Six tilting shafts on each inspection station, two for the camera cradle and four for the lights, are held in split clamps. Design the upper half, one part for all six places; that makes 900 a year.

The lower half is 25 mm thick along the shaft. Its top lies 0.5 mm below the shaft's axis and has two M6 threads, 16 mm deep and 44 mm apart, one on each side of the shaft. The shaft is Ø25 with 0.04 mm of play. Some shafts carry a stop pin, but it always points into the lower half.

The lower half's foot screws are 40 mm to either side of the axis, under 12 mm washers. A key must reach them from above with your part in place.

Shafts are laid in from above. Once set, each clamp must hold 7.5 N m without slipping, though fitters lean on the lights. Graphite dust settles on everything here.

The cap has one job, to press the shaft into its seat hard enough that friction holds the angle. Its half-round seat is centred 0.5 mm below its underside. With the lower half cut back as much, 1 mm stays open between them, so the screws' force goes into the shaft and not into a closed joint. At 4 kN a screw and a friction of 0.1, that holds 2 x 0.1 x 8,000 x 0.0125 = 20 N m against the 7.5 asked.

I mill it from 6061-T6, from three sides, and anodise it. It is 25 mm thick, to match the lower half. At 64 mm long it ends 2 mm short of the foot screws' washers, which leaves the key a straight way down.

The cap is 19.5 mm high, with 7.5 mm of metal over the shaft. The screw heads are sunk 4.5 mm, so an M6 x 30 reaches 14 mm into the thread; unsunk it would reach 9.5. No pin ever points up, so one plain seat serves all six places.

The model, in OpenSCAD:

```openscad
// Pivot cap.

$fn = 96;

PIVOT_D = 25;
SPLIT_GAP = 1;
BLOCK_T = 25;
BLOCK_TOWER = 64;
CAP_H = 19.5;
CAP_HOLES = 44;

// M6 cap screw
CLEAR = 6.6;
SINK = 11;
SINK_DEPTH = 4.5;

eps = 0.01;

// Clearance hole down from the origin, sunk for a cap screw's head.
module counterbored(depth) {
    translate([0, 0, -depth - eps])
        cylinder(d = CLEAR, h = depth + 2 * eps);
    translate([0, 0, -SINK_DEPTH])
        cylinder(d = SINK, h = SINK_DEPTH + eps);
}

module pair(apart, x = 0, y = 0, z = 0) {
    for (side = [-1, 1])
        translate([x + side * apart / 2, y, z])
            children();
}

difference() {
    rotate([90, 0, 0])
        linear_extrude(height = BLOCK_T, center = true)
            difference() {
                translate([-BLOCK_TOWER / 2, 0])
                    square([BLOCK_TOWER, CAP_H]);
                translate([0, -SPLIT_GAP / 2])
                    circle(d = PIVOT_D);
            }
    pair(CAP_HOLES, z = CAP_H)
        counterbored(CAP_H);
}
```
